Datum for all sizes: the toy's centre axis, heights from the floor.

- Purpose: keep a flat hand off four rotors from below, carry the upper cage and hold four side-looking infrared emitters, while the downwash passes.
- Rotors: 46 mm across, at x, y = ±29, above z = 38.5.
- Motors: 7 mm cans pass through. Between the body's 9 mm tubes above and 9.9 mm pods below there is a gap from z = 27 to 28. The body's hollow arms above it are 4.6 wide inside at radius 36.
- Body screws: 1.4 x 6 from below at radius 47.8 on the diagonals, round 2.6 x 0.8 spigots.
- Body walls: 0.75 thick, outer faces at x = ±23 and y = ±20.3, notched 4.4 wide from z = 25.9 to 28. The arms' lower walls are notched for a ring, from radius 32.5 to 33.5 and z = 26.9 to 28.
- Cage: rests at z = 40, radius 68.5, on the diagonals; same screws and spigots. Its 6.2 mm eyes, radius 59.75 to 60.7 at z = 36, come down from above on each side. Over each eye there is room for a tab up to z = 41.6, between the rim's inner face at radius 59.75 and ribs notched back to 58.45.
- Emitters: 3 mm, two 0.5 mm wires each.
- Toy: 48.5 g, falls 1.5 m.
- Yearly need: 200,000.

Air decides how thin this piece is, and falls decide the material. In polypropylene the strands can be 0.7 x 1 mm and still bend without cracking.

Four arms carry the load. Each is a channel with 0.75 mm walls that sweeps up from the pod to a post under the cage's corner. A 1 mm collar round each motor is clamped between tube and pod, and a key on it lines the arm up before the screw is driven.

Four spokes, 4.2 x 2 mm, rise to the emitters. Their channels are 2.8 mm wide and take the two wires, which a post and a nub pinch, one above the other. The gap is 0.4 mm, so that it squeezes each wire by 0.1 mm: in one of 0.9 mm, two 0.5 mm wires would lie loose, one 0.3 mm higher than the other. Each spoke's toe hooks behind the body's wall, so the root needs no screw.

Six ribs grip each emitter in its tube. The tube ends in a 6 mm snout with a sloped top, so the cage's eye rides down it and snaps over. These sideways ports need four sliding pins in the mould; the rest opens straight.

CAD program (build123d, mm):

```python
"""Lower guard."""

import math
from functools import cache
from build123d import *

WALL = 0.75
DRAFT = 0.7  # degrees
PLAY = 0.1
MOTOR_AT = 29  # rotor axes from the centre, in x and y
MOTOR_R = MOTOR_AT * math.sqrt(2)
DIAGONALS = (45, 135, 225, 315)
SIDES = (0, 90, 180, 270)
CLEAR_D = 1.6
SEAT_D = 3
SPIGOT_D, SPIGOT_L = 2.6, 0.8  # round the pilots of the guard's and the cage's screws
GUARD_SCREW_R, GUARD_SCREW_Z = 47.8, 25.2
CAGE_SCREW_R, CAGE_SCREW_Z = 68.5, 37.3
BODY_X, BODY_Y = 23, 20.3  # half sizes
SEAM = 28
CRUSH_RIBS, CRUSH, CRUSH_RIB_W, CRUSH_RELIEF = 6, 0.2, 0.7, 0.1  # seats grip by ribs: how many, how tight on the diameter, how wide, and the room between them
POD_D = 9.9
BELLY = 4
RIM_R = 60.5
RIM_CORNER = 70.5
RIM_BOTTOM = 40
CROWN_TOP = 53.5
BEAD = 0.2
BEZEL_FROM = RIM_R - WALL
BEZEL_TO = RIM_R + BEAD
STRAND_W, STRAND_H = 0.7, 1
GUARD_RINGS = (33, 50)
COLLAR_Z, COLLAR_BORE = SEAM - STRAND_H, 7.8
SPOKE_W, SPOKE_H, SPOKE_WALL = 4.2, 2, 0.7
STRIP_W, STRIP_TO = 6.4, 45  # flange along the spoke at -y
RAMP_FROM, RAMP_TO, RAMP_RISE = 49.5, 58.6, 7
POST_R, POST_D, POST_TOP, CABLE_GRIP = 45, 2.4, 35, 0.4  # the grip is the gap that squeezes the 0.5 mm wires, one above the other
CLIP_R, CLIP_L, CLIP_W = 52.2, 1.7, 3.8  # window in each spoke's ramp
LOOP_R, LOOP_L, LOOP_W = 25.3, 2.2, 5.2  # window at the nose spoke's root
EYE_D, EYE_HOLE_D = 3.6, 1.3  # eye at the tail spoke's root
HOLDER_FROM, HOLDER_TO, HOLDER_D, PORT_Z, PORT_D, PORT_FROM = 55.2, BEZEL_FROM - PLAY, 7.3, 36, 4.6, 58
SNOUT_D, SNOUT_L = 6, 0.8  # each holder's end, which snaps into the cage's eye
TAB_W, TAB_T, TAB_TOP = 4.4, 1, 41.3  # on each holder, between the rim and its ribs
TOE_T, TOE_DROP = 0.8, 1.2  # at each spoke's root, behind the shell's wall
KEY_FROM, KEY_T, KEY_W, KEY_TOP = 35.2, 1.1, 4.4, 29.4  # on each collar, between the walls of the upper shell's arm
PIN_MARK_R, PIN_MARK_D, LEG_SEAM_R, MARK_DEPTH = 38, 1, 52.4, 0.12  # a dot under each spoke, a line across each leg
LEG_BOTTOM, LEG_ROOT_W, LEG_TIP_W, LEG_BEND_R = 23.5, 5, 3.5, 51
CORNER_D, CORNER_BOTTOM, CORNER_WAIST, CORNER_RISE = 4.4, 32, 36, 3
LED3 = (3, 3.8, 5.2)


def lean(height, angle=DRAFT):
    """What a drafted wall loses over that height."""
    return height * math.tan(math.radians(angle))


def drafted(outline, z0, z1, angle=DRAFT):
    """The outline lies at z0 and narrows by the draft toward z1, upward or downward."""
    with BuildPart() as prism:
        extrude(outline.moved(Location((0, 0, z0))), abs(z1 - z0), dir=(0, 0, z1 - z0))
        draft([f for f in prism.faces() if abs(f.normal_at().Z) < 0.5], Plane.XY.offset(z0), math.copysign(angle, z1 - z0))
    return prism.part


def disc(d, x=0, y=0):
    with BuildSketch() as outline:
        with Locations((x, y)):
            Circle(d / 2)
    return outline.sketch


def patch(x0, x1, y0, y1):
    with BuildSketch() as outline:
        with Locations(((x0 + x1) / 2, (y0 + y1) / 2)):
            Rectangle(abs(x1 - x0), abs(y1 - y0))
    return outline.sketch


def slab(x0, x1, y0, y1, z0, z1):
    with BuildPart() as block:
        with Locations(((x0 + x1) / 2, (y0 + y1) / 2, (z0 + z1) / 2)):
            Box(abs(x1 - x0), abs(y1 - y0), abs(z1 - z0))
    return block.part


def rod(d, z0, z1, x=0, y=0):
    with BuildPart() as pin:
        with Locations((x, y, (z0 + z1) / 2)):
            Cylinder(d / 2, abs(z1 - z0))
    return pin.part


def across(points, width, y=0):
    """A side view (x, z), extruded to that width about y."""
    with BuildPart() as bar:
        with BuildSketch(Plane.XZ.offset(-y)):
            with BuildLine():
                Polyline(*points, close=True)
            make_face()
        extrude(amount=width / 2, both=True)
    return bar.part


def along(points, x0, x1):
    """An end view (y, z), extruded from x0 to x1."""
    with BuildPart() as bar:
        with BuildSketch(Plane.YZ.offset(x0)):
            with BuildLine():
                Polyline(*points, close=True)
            make_face()
        extrude(amount=x1 - x0, dir=(1, 0, 0))
    return bar.part


def turned(points, x=0, y=0):
    """A half section (r, z), revolved about the upright at x, y."""
    with BuildPart() as body:
        with BuildSketch(Plane.XZ):
            with BuildLine():
                Polyline(*points, close=True)
            make_face()
        revolve(axis=Axis.Z)
    return body.part.moved(Location((x, y, 0)))


def spigot_cup(z, x):
    r, floor = SPIGOT_D / 2 + PLAY, z - SPIGOT_L - PLAY
    return turned([(0, z), (r + 0.3, z), (r, z - 0.3), (r, floor), (0, floor)], x)


def at_port(part):
    """Lays a part's z axis along the port at +x."""
    return part.moved(Location((0, 0, PORT_Z), (0, 90, 0)))


def around(part, angles):
    return [part.rotate(Axis.Z, a) for a in angles]


def ribbed_seat(d, z0, z1, band, x=0, y=0):
    """A drafted bore, widest at z0, where the mould's pin leaves; its ribs grip the emitter, which enters at z1, and are straight over the band at that end."""
    way, grip, free = math.copysign(1, z1 - z0), (d - CRUSH) / 2, d / 2 + CRUSH_RELIEF
    mouth, entry = free + lean(abs(z1 - z0)), grip + lean(abs(z1 - z0) - 0.5 - band)
    with BuildPart() as seat:
        add(turned([(0, z0), (mouth, z0), (free, z1), (0, z1)]))
        add(around(drafted(patch(grip - 0.4, d, -CRUSH_RIB_W / 2, CRUSH_RIB_W / 2), z1, z0), [(k + 0.5) * 360 / CRUSH_RIBS for k in range(CRUSH_RIBS)]), mode=Mode.SUBTRACT)
        add(turned([(0, z0), (mouth - 0.05, z0), (entry, z0 + 0.5 * way), (grip, z1 - band * way), (grip, z1), (0, z1)]))
    return seat.part.moved(Location((x, y, 0)))


SPOKE_BOTTOM = SEAM - SPOKE_H
RAMP_SLOPE = RAMP_RISE / (RAMP_TO - RAMP_FROM)
RAMP_THICK = math.hypot(1, RAMP_SLOPE)  # height of a unit wall on the ramp


def spoke_side(start, low, high, end=RAMP_TO):
    """Side view of the layer between two heights above a spoke's underside."""
    def line(h):
        knee = RAMP_FROM - h * (RAMP_THICK - 1) / RAMP_SLOPE
        return [(start, SPOKE_BOTTOM + h), (knee, SPOKE_BOTTOM + h), (end, SPOKE_BOTTOM + h + (end - knee) * RAMP_SLOPE)]
    return line(low) + line(high)[::-1]


def sensor_holder():
    """A tube for a rim emitter. The cage's eye rides down the slope of its snout and snaps over it."""
    half, top, tip = HOLDER_D / 2, PORT_Z + SNOUT_D / 2, HOLDER_TO + SNOUT_L
    inset, face = lean(half + 1), HOLDER_TO - PLAY
    with BuildPart() as holder:
        add(at_port(rod(HOLDER_D, HOLDER_FROM, HOLDER_TO)))
        add(across([(HOLDER_FROM, PORT_Z), (HOLDER_FROM + inset, PORT_Z - half - 1), (HOLDER_TO - inset, PORT_Z - half - 1), (HOLDER_TO, PORT_Z),
                    (HOLDER_TO - inset, PORT_Z + half + 1), (HOLDER_FROM + inset, PORT_Z + half + 1)], 2 * HOLDER_D), mode=Mode.INTERSECT)
        add(at_port(rod(SNOUT_D, HOLDER_TO - 1, tip)) - across([(HOLDER_TO, top + 0.1), (tip + 0.1, top + 0.1), (tip + 0.1, top - 1.5)], HOLDER_D))
        add(across([(face - TAB_T, PORT_Z + 2), (face, PORT_Z + 2), (face, TAB_TOP - 0.6), (face - 0.25, TAB_TOP), (face - TAB_T + 0.25, TAB_TOP), (face - TAB_T, TAB_TOP - 0.6)], TAB_W))
    return holder.part


def port_pin(length):
    """The room in a holder: six ribs that grip the emitter, and the port in front of it."""
    mouth, end = PORT_D / 2, PORT_FROM + length
    with BuildPart() as pin:
        add(ribbed_seat(LED3[0], PORT_FROM, HOLDER_FROM - 0.2, PORT_FROM - HOLDER_FROM - 0.6))
        add(turned([(0, PORT_FROM), (mouth, PORT_FROM), (mouth + lean(length), end), (0, end)]))
    return at_port(pin.part)


def leg_side(bottom, bend, tip_z, rise=0):
    """All that lies above a line that runs level, then sweeps up to the corner post."""
    tip = CAGE_SCREW_R - SEAT_D / 2
    with BuildPart() as above:
        with BuildSketch(Plane.XZ):
            with BuildLine():
                TangentArc((bend, bottom), (tip, tip_z), tangent=(1, 0))
                Polyline((tip, tip_z), (RIM_CORNER + 0.5, tip_z + rise), (RIM_CORNER + 0.5, CROWN_TOP), (MOTOR_R, CROWN_TOP), (MOTOR_R, bottom), (bend, bottom))
            make_face()
        extrude(amount=LEG_ROOT_W, both=True)
    return above.part


def leg_plan(start, end, inset=0):
    half = lambda r: (LEG_ROOT_W + (LEG_TIP_W - LEG_ROOT_W) * (r - GUARD_SCREW_R) / (CAGE_SCREW_R - GUARD_SCREW_R)) / 2 - inset
    with BuildSketch() as plan:
        Polygon((start, -half(start)), (end, -half(end)), (end, half(end)), (start, half(start)), align=None)
    return plan.sketch


def guard_leg():
    """A channel that sweeps from the pod up to the cage's corner, with its post."""
    tip = CAGE_SCREW_R - SEAT_D / 2
    with BuildPart() as leg:
        add(drafted(leg_plan(MOTOR_R + 2, tip - 0.2), CORNER_WAIST + 1, LEG_BOTTOM - 1))
        add(leg_side(LEG_BOTTOM, LEG_BEND_R, CORNER_BOTTOM), mode=Mode.INTERSECT)
        underside = [f for f in leg.faces() if f.normal_at().Z < -0.5]
        fillet([e for f in underside for e in f.edges() if abs(e.center().Y) > 1], 0.9)
        add(leg_side(SEAM, LEG_BEND_R + 2, CORNER_WAIST), mode=Mode.SUBTRACT)
        channel = drafted(leg_plan(LEG_BEND_R, tip - 1, WALL), CORNER_WAIST + 1, LEG_BOTTOM - 1)
        add(channel & leg_side(LEG_BOTTOM + WALL, LEG_BEND_R, CORNER_BOTTOM + 2 * WALL), mode=Mode.SUBTRACT)
        add(drafted(disc(CORNER_D, CAGE_SCREW_R), CORNER_WAIST, CORNER_BOTTOM - 0.2) & leg_side(LEG_BOTTOM, LEG_BEND_R - 2, CORNER_BOTTOM + 0.1, CORNER_RISE))
        add(drafted(disc(CORNER_D, CAGE_SCREW_R), CORNER_WAIST, RIM_BOTTOM))
        add(drafted(disc(SEAT_D + 0.05, CAGE_SCREW_R), CORNER_BOTTOM - 1, CAGE_SCREW_Z), mode=Mode.SUBTRACT)
        with BuildSketch(Plane.XY.offset(GUARD_SCREW_Z)):
            SlotCenterPoint((GUARD_SCREW_R - 3, 0), (GUARD_SCREW_R, 0), SEAT_D)
        extrude(amount=-3, mode=Mode.SUBTRACT)
        add([rod(CLEAR_D, CAGE_SCREW_Z, RIM_BOTTOM, CAGE_SCREW_R), spigot_cup(RIM_BOTTOM, CAGE_SCREW_R)], mode=Mode.SUBTRACT)
        add(slab(LEG_SEAM_R - 0.2, LEG_SEAM_R + 0.2, -LEG_ROOT_W, LEG_ROOT_W, BELLY, LEG_BOTTOM + 2 * MARK_DEPTH), mode=Mode.SUBTRACT)
    return leg.part


def guard_spoke(wall):
    """A spoke with its ramp, and a toe that hooks behind the shell's wall at that radius."""
    start, heel, low = wall - PLAY - TOE_T, wall - PLAY, SPOKE_BOTTOM - TOE_DROP
    with BuildPart() as spoke:
        add(across(spoke_side(start, 0, SPOKE_H), SPOKE_W))
        add(across(spoke_side(start, 0, SPOKE_H), CLIP_W + 2 * SPOKE_WALL) & slab(CLIP_R - CLIP_L / 2 - WALL, CLIP_R + CLIP_L / 2 + WALL, -5, 5, BELLY, RIM_BOTTOM))
        add(across([(start, SPOKE_BOTTOM), (start, low), (heel - 0.3, low), (heel, low + 0.5), (heel, SPOKE_BOTTOM)], SPOKE_W))
        add(rod(PIN_MARK_D, SPOKE_BOTTOM, SPOKE_BOTTOM + MARK_DEPTH, PIN_MARK_R), mode=Mode.SUBTRACT)
    return spoke.part


def collar_key():
    """With the spigot at the leg's screw, it clocks the leg before the screw is driven."""
    half = KEY_W / 2
    with BuildPart() as key:
        add(along([(-half, COLLAR_Z), (half, COLLAR_Z), (half, KEY_TOP - 0.7), (half - 0.5, KEY_TOP), (0.5 - half, KEY_TOP), (-half, KEY_TOP - 0.7)], KEY_FROM, KEY_FROM + KEY_T))
        add(slab(KEY_FROM, MOTOR_R - COLLAR_BORE / 2 - 0.2, -half, half, COLLAR_Z, SEAM))
    return key.part


def guard_strands():
    with BuildSketch() as strands:
        with PolarLocations(MOTOR_AT, 4):
            Rectangle(STRAND_W, 2 * math.sqrt(GUARD_RINGS[1] ** 2 - MOTOR_AT**2))
        for r in GUARD_RINGS:
            add(disc(2 * r + STRAND_W) - disc(2 * r - STRAND_W))
    return strands.sketch


@cache
def make_guard():
    inner = SPOKE_W / 2 - SPOKE_WALL
    starts = (BODY_X - WALL, BODY_Y - WALL) * 2
    with BuildPart() as guard:
        extrude(guard_strands().moved(Location((0, 0, SEAM - STRAND_H))), STRAND_H)
        add(around(guard_leg(), DIAGONALS))
        # a collar round each motor, clamped between pod and tube
        add(around(drafted(disc(POD_D + 3 * PLAY, MOTOR_R), LEG_BOTTOM - 1, COLLAR_Z), DIAGONALS), mode=Mode.SUBTRACT)
        add(around(rod(POD_D, COLLAR_Z, SEAM, MOTOR_R), DIAGONALS))
        add(around(rod(COLLAR_BORE, COLLAR_Z, SEAM, MOTOR_R), DIAGONALS), mode=Mode.SUBTRACT)
        add(around(collar_key(), DIAGONALS))
        add(around(rod(CLEAR_D, GUARD_SCREW_Z, SEAM, GUARD_SCREW_R) + spigot_cup(SEAM, GUARD_SCREW_R), DIAGONALS), mode=Mode.SUBTRACT)
        add([guard_spoke(start).rotate(Axis.Z, a) for start, a in zip(starts, SIDES)])
        add(slab(-STRIP_W / 2, STRIP_W / 2, -STRIP_TO, -BODY_Y - 2 * PLAY, SEAM - SPOKE_WALL, SEAM))
        # loop at the nose spoke's root, eye at the tail spoke's
        with BuildSketch(Plane.XY.offset(SPOKE_BOTTOM)):
            with Locations((LOOP_R, 0)):
                RectangleRounded(LOOP_L + 2 * SPOKE_WALL, LOOP_W + 2 * SPOKE_WALL, 1.2)
            with Locations((-LOOP_R, inner)):
                Circle(EYE_D / 2)
        extrude(amount=SPOKE_H)
        with BuildSketch(Plane.XY.offset(SPOKE_BOTTOM)):
            with Locations((LOOP_R, 0)):
                RectangleRounded(LOOP_L, LOOP_W, 0.5)
            with Locations((-LOOP_R, inner - 0.3)):
                Circle(EYE_HOLE_D / 2)
        extrude(amount=SPOKE_H, mode=Mode.SUBTRACT)
        add(around(across(spoke_side(0.5 * BODY_Y, SPOKE_WALL, SPOKE_H + 1, HOLDER_FROM), 2 * inner), SIDES), mode=Mode.SUBTRACT)
        add(around(drafted(patch(CLIP_R - CLIP_L / 2, CLIP_R + CLIP_L / 2, -CLIP_W / 2, CLIP_W / 2), PORT_Z, SPOKE_BOTTOM), SIDES), mode=Mode.SUBTRACT)
        add(around(sensor_holder(), SIDES))
        add(around(port_pin(BEZEL_TO - PORT_FROM), SIDES), mode=Mode.SUBTRACT)
        # a post and a fin keep the emitter's two leads in each channel, and a nub pinches them against the post
        post = rod(POST_D, SPOKE_BOTTOM, SEAM, POST_R, inner + 0.2) + drafted(disc(POST_D, POST_R, inner + 0.2), SEAM, POST_TOP)
        fin = drafted(patch(POST_R - 1, POST_R + 1, -SPOKE_W / 2, 0.2 - inner), SPOKE_BOTTOM + SPOKE_WALL, POST_TOP - 1.5)
        nub = slab(POST_R - 0.5, POST_R + 0.5, -inner, inner + 0.2 - POST_D / 2 - CABLE_GRIP, SPOKE_BOTTOM + SPOKE_WALL, SEAM)
        add(around(post, SIDES) + around(fin, SIDES) + around(nub, SIDES))
    return guard.part


result = make_guard()
```
